Behind each of six arm stubs, a drone's thin aluminium hull needs stiffening in the arm's upright plane, against 46 N of thrust at radius 700 and landing loads near 1 kN. From the hull's axis and the arm's height, the hull's inside is a floor at −68, a wall at radius 207 with a 39 mm lower corner, and, over a 31 mm corner, an 18-degree shoulder up to a lid seat at +52, radius 167; the stub, filled from radius 219, flares in, and a plug 11 high and 26 wide stands out of its filling to radius 210.7. Under four of the six stand bosses at radii 92.4 and 127, 11 mm wide and 13 high, with feet 18 × 1.5; the outer ones carry the landing gear and are to be welded to the stiffener. A ring, radius 128 to 142 and 2.5 thick, has its top at −16 with slots 6.3 × 1.8, and a deck lies on it. A circuit board fills radius 70, leads cross at the stub's mouth, and a cord is knotted at radius 164, height 38. The yearly need is 1,200.

The load lies in one plane, so a flat plate is enough: 5052-H32, 1.5 mm, cut by laser and welded to the hull. Thrust brings 46 N × 492 mm = 22.6 N m to the wall, and the plate spreads it to floor and lid seat.

The outer edge follows the hull with a 0.1 mm gap for welding and runs on into the stub to radius 216. A notch 18 mm high at that end clears the plug by 3.5 mm above and below, and lets the leads cross behind it. The inner end stops at radius 78, clear of the board, and its top edge at −16 helps carry the deck.

A 6 mm tab enters the ring's slot and stays 0.3 mm below its top, so the deck lies flat. The corner of the ring's notch gets a 2.5 mm relief, because the arm's shaking enters there. The notches over the bosses flare at the floor to clear their feet and weld beads. Round the outer notch, a 1.5 mm fillet weld on both faces joins the plate to its boss and brings in the landing load. Four windows save mass; the cord is knotted in the topmost.

The model, in CadQuery:

```python
"""Floor rib. A bulkhead in an arm's plane. It ties the stub's root to the floor and the lid's seat, and carries ring and deck; four of the six also stand over two floor bosses each. Drawn lying flat: x is the radius, y the height."""

import math
import cadquery as cq

ARMS = [210, 270, 330, 30, 90, 150]  # the six arms' bearings, in degrees
WELD_GAP = 0.1
BODY_R, SHELL_WALL = 208, 1
FLOOR_Z, FLOOR_CORNER = -69, 40
SEAT_Z, SEAT_R, SHOULDER_SLOPE, SHOULDER_CORNER = 53, 167, 18, 32
STUB_D = 51.8
STUB_STRAIGHT = 240
STUB_BLEND = 24
STUB_ROOT = (184, 34)  # where the flare ends inside the wall, and its radius there
FLOOR_TOP = FLOOR_Z + SHELL_WALL
RIB_T, RIB_FROM, RIB_TO, RIB_HEAD_R, RIB_MOUTH, TAB_W, TAB_PLAY = 1.5, 78, 216, 156, (12, 18), 6, 0.3
RIB_WINDOWS = [[(99, -25), (120, -25), (116, -59), (104, -59)], [(139, -34), (196, -29), (187, -51), (170, -60), (139, -60)],
               [(155, -19), (197, -21), (197, 12)], [(152, -11), (198, 23), (184, 38), (162, 44)]]
RIB_RELIEF_R = 2.5  # rounds the corner of the ring's notch, where the arm's shaking enters
RING_R = (128, 142)
RING_T = 2.5
DECK_Z = -16
FLOOR_BOSS_D = 11
FLOOR_BOSS_H = 13
FLOOR_BOSS_FLANGE = (18, 1.5)
PAYLOAD_X = 80
LEG_X = 110


def sin(angle):
    return math.sin(math.radians(angle))


def cos(angle):
    return math.cos(math.radians(angle))


def polar(radius, angle):
    return radius * cos(angle), radius * sin(angle)


CORNER_Z = SEAT_Z - ((BODY_R - SHOULDER_CORNER - SEAT_R) * sin(SHOULDER_SLOPE) + SHOULDER_CORNER) / cos(SHOULDER_SLOPE)
FLOOR_BOSS_R = [x / cos(min(ARMS)) for x in (LEG_X, PAYLOAD_X)]


def stub_blend(centre, radius, side, inset):
    """In an arm's plane, inset from the skin: where the blend leaves that corner of the body, and where it reaches the rib's end."""
    run, rise = STUB_STRAIGHT - STUB_ROOT[0], STUB_ROOT[1] - STUB_D / 2
    flare = (run ** 2 + rise ** 2) / (2 * rise)
    towards = cq.Vector(STUB_STRAIGHT, side * (STUB_D / 2 + flare)) - centre
    near, far = radius + STUB_BLEND, flare - STUB_BLEND
    turn = math.degrees(math.acos((near ** 2 + towards.Length ** 2 - far ** 2) / (2 * near * towards.Length)))
    outward = cq.Vector(*polar(1, math.degrees(math.atan2(towards.y, towards.x)) - side * turn))
    blend = centre + outward * near
    return centre + outward * (radius - inset), cq.Vector(RIB_TO, blend.y - side * math.sqrt((STUB_BLEND + inset) ** 2 - (blend.x - RIB_TO) ** 2))


inset = SHELL_WALL + WELD_GAP
low, high = cq.Vector(BODY_R - FLOOR_CORNER, FLOOR_Z + FLOOR_CORNER), cq.Vector(BODY_R - SHOULDER_CORNER, CORNER_Z)
keel, chin = stub_blend(low, FLOOR_CORNER, -1, inset)
nape, brow = stub_blend(high, SHOULDER_CORNER, 1, inset)
shoulder = high + cq.Vector(*polar(SHOULDER_CORNER - inset, 90 - SHOULDER_SLOPE))
floor, seat = FLOOR_Z + inset, SEAT_Z - inset
seat_r = shoulder.x - (seat - shoulder.y) * cos(SHOULDER_SLOPE) / sin(SHOULDER_SLOPE)
rib = (
    cq.Workplane("XY")
    .moveTo(shoulder.x, shoulder.y)
    .lineTo(seat_r, seat)
    .lineTo(RIB_HEAD_R, seat)
    .lineTo(RING_R[1] + 1, DECK_Z)
    .lineTo(RIB_FROM, DECK_Z)
    .lineTo(RIB_FROM, floor)
    .lineTo(low.x, floor)
    .radiusArc((keel.x, keel.y), inset - FLOOR_CORNER)
    .radiusArc((chin.x, chin.y), STUB_BLEND + inset)
    .lineTo(brow.x, brow.y)
    .radiusArc((nape.x, nape.y), STUB_BLEND + inset)
    .radiusArc((shoulder.x, shoulder.y), inset - SHOULDER_CORNER)
    .close()
    .extrude(RIB_T)
)

mouth = cq.Workplane("XY").moveTo(RIB_TO, 0).rect(2 * RIB_MOUTH[0], RIB_MOUTH[1]).extrude(RIB_T).edges("|Z").fillet(3)
rib = rib.cut(mouth)

rib = (
    rib.moveTo(sum(RING_R) / 2, DECK_Z - RING_T)
    .rect(RING_R[1] - RING_R[0] + 1, RING_T + 1, centered=(True, False))
    .cutBlind(RIB_T)
    .moveTo(sum(RING_R) / 2, DECK_Z - RING_T)
    .rect(TAB_W, RING_T - 0.3, centered=(True, False))
    .extrude(RIB_T)
    .moveTo(RING_R[1] + 0.5, DECK_Z - RING_T)
    .circle(RIB_RELIEF_R)
    .cutBlind(RIB_T)
)

width, height = FLOOR_BOSS_FLANGE[0] + 2 * TAB_PLAY, FLOOR_BOSS_FLANGE[1] + WELD_GAP
for radius in FLOOR_BOSS_R:
    rib = (
        rib.moveTo(radius, FLOOR_TOP)
        .rect(FLOOR_BOSS_D + 2 * TAB_PLAY, 2 * (FLOOR_BOSS_H + WELD_GAP))
        .cutBlind(RIB_T)
    )
    flange = (
        cq.Workplane("XY")
        .polyline([
            (radius - width / 2 - height, FLOOR_TOP),
            (radius + width / 2 + height, FLOOR_TOP),
            (radius + width / 2, FLOOR_TOP + height),
            (radius - width / 2, FLOOR_TOP + height),
        ])
        .close()
        .extrude(RIB_T)
    )
    rib = rib.cut(flange)  # clears the flange and its bead

for window in RIB_WINDOWS:
    rib = rib.cut(cq.Workplane("XY").polyline(window).close().extrude(RIB_T).edges("|Z").fillet(3))

result = rib
```
